Inside a prosthetic finger, a link makes the middle joint bend whenever the knuckle bends. Two fingers per hand use this size.

- It joins two fixed 2 mm pins, 25.54 mm apart, and turns on both.
- It runs in slits 1.7 mm wide at both ends.
- Pull: up to 160 N.
- On the palm side, a blunt rod end 4.45 mm thick comes about 0.2 mm past the straight line between the pins, 9 to 10 mm from the lower pin, when the finger is folded by a knock. The link must not touch it.
- On the other side, the finger's back comes within 4.5 mm of that line, 7.5 mm from the lower pin.
- No seals: sweat and rain get in.
- 200 a year.

The slits allow 1.5 mm of thickness, and the rod end stands where a straight bar would lie, so the bar has to bow round it. A flat outline with a bow is simple to laser-cut from hard 301 strip, which is strong and stands sweat. The holes are reamed to 2.04 mm to turn on the pins, in eyes 4.2 mm across.

The bow's crown lies 10 mm from the lower pin. Its front edge stands about 0.65 mm behind the line between the pins, which clears the rod end by almost 0.5 mm. The back edge stays inside the finger's back.

A bowed bar bends as it is pulled, so it widens from 2.5 mm at the ends to 3.6 mm at the crown. There the centreline is 2.45 mm off the line of pull. At 160 N that makes 160 x 2.45/3.2 = 123 MPa of bending and 30 MPa of tension, far below what hard 301 bears.

CAD program (CadQuery, mm):

```python
"""First bar."""

import math
import cadquery as cq

RUN = 2.04
LEAD_IN = 0.3  # countersink of each hole, on one face of the bar
BAR = 1.5
BAR_WIDE, BAR_EYE = 2.5, 2.1


def polar(radius, angle):
    return radius * math.cos(math.radians(angle)), radius * math.sin(math.radians(angle))


FINGER_SIZES = {"": (25, 23, 28, 5), "long": (31, 26, 28, 7.5), "short": (22, 22, 24, 5)}
MIDDLE_JOINT_Y = -2
FIRST_ANCHORS, FIRST_LEVER = {size: polar(4.5 if size == "long" else 3.95, 124) for size in FINGER_SIZES}, polar(6, 33)
CROWN_FRONTS, CROWN_AT, CROWN_WIDE, CROWN_ROUND = {"": -0.8, "long": 0, "short": -1.2}, 10, 3.8, 10


def plus(a, b):
    return a[0] + b[0], a[1] + b[1]


def first_bar_long(size):
    return math.dist(FIRST_ANCHORS[size], plus((MIDDLE_JOINT_Y, FINGER_SIZES[size][0]), FIRST_LEVER))


size = ""

long, half, front = first_bar_long(size), BAR_WIDE / 2, CROWN_FRONTS[size]
side = [(half, 0), (front, CROWN_AT), (half, long), (-half, long), (front - CROWN_WIDE, CROWN_AT), (-half, 0)]
joints = [(0, 0), (0, long)]

eyes = cq.Workplane("YZ").pushPoints(joints).circle(BAR_EYE).extrude(BAR / 2, both=True)

result = (
    cq.Workplane("YZ")
    .polyline(side)
    .close()
    .extrude(BAR / 2, both=True)
    .edges("|X")
    .edges(cq.selectors.BoxSelector((-BAR, -10, CROWN_AT - 1), (BAR, 10, CROWN_AT + 1)))
    .fillet(CROWN_ROUND)
    .union(eyes)
    .copyWorkplane(cq.Workplane("YZ", origin=(BAR / 2, 0, 0)))
    .pushPoints(joints)
    .cskHole(RUN, RUN + 2 * LEAD_IN, 90)
)
```
